- Lower flange of a short tapered bracket that carries the end of a rail cart's deck. Four a cart, 240 a year.
- Datum: the wheel beam's upright web face, y = 0, at the level of the bracket's top-flange underside, z = 0.
- The bracket's two webs have outer faces 250 apart. Their lower edges fall on a straight line from z = -160 at y = 0 to z = -45 at y = 541.
- At y = 541 an upright end plate reaches down to z = -75.
- Joins both webs, which can be reached only from outside, and the upright faces at its two ends. All are weldable steel.
- Spread deck load on the bracket: 15.4 kN, centred 280 from the beam.

The webs' edge rises 115 mm over 541, a slope of 12 degrees, so a straight flat fits and nothing has to be bent. Its length along the slope is 541/cos 12 = 553 mm. Both ends are sawn at 12 degrees, so that they stand upright against the beam and the end plate and close the weld gaps.

A width of 280 leaves a 15 mm lip outside each web for the fillets. The underside meets the end plate 9.5 mm above its lower edge, which leaves a landing for that weld.

The load bends the root with 15.4 x 0.28 = 4.3 kN m. Over about 190 mm of depth that is 23 kN in the flange, or 4 MPa in a section of 280 x 20. The 20 mm thickness is far more than this load needs. S235 flat bar takes two saw cuts and no plate cutting.

The part in CadQuery (millimetres):

```python
"""End bottom."""

from math import cos, radians, tan
import cadquery as cq

BEAM_Y = 1572
DECK_L = 4500
LIP = 12
SKIRT_T = 12
SKIRT_L = DECK_L / 2 - LIP
FACE_Y = SKIRT_L - SKIRT_T
WEB_T = 20
BEAM_BOX = 226
OUTER_Y = BEAM_Y + BEAM_BOX / 2
OVERHANG = FACE_Y - OUTER_Y
GIRDER_W = 280
END_SLOPE = 12

END_BOTTOM_L = OVERHANG / cos(radians(END_SLOPE))


def make_end_bottom():
    """A sloping flange; its ends are sawn to stand upright.

    Drawn level, its length along x and its top at z = 0. The upper edge of its beam end, here at x = 0,
    goes to the brief's y = 0, z = -160, and the flange rises from there at 12 degrees.
    """
    lean = WEB_T * tan(radians(END_SLOPE))
    return (
        cq.Workplane("XZ")
        .polyline([(0, 0), (-lean, -WEB_T), (END_BOTTOM_L - lean, -WEB_T), (END_BOTTOM_L, 0)])
        .close()
        .extrude(GIRDER_W / 2, both=True)
    )


result = make_end_bottom()
```
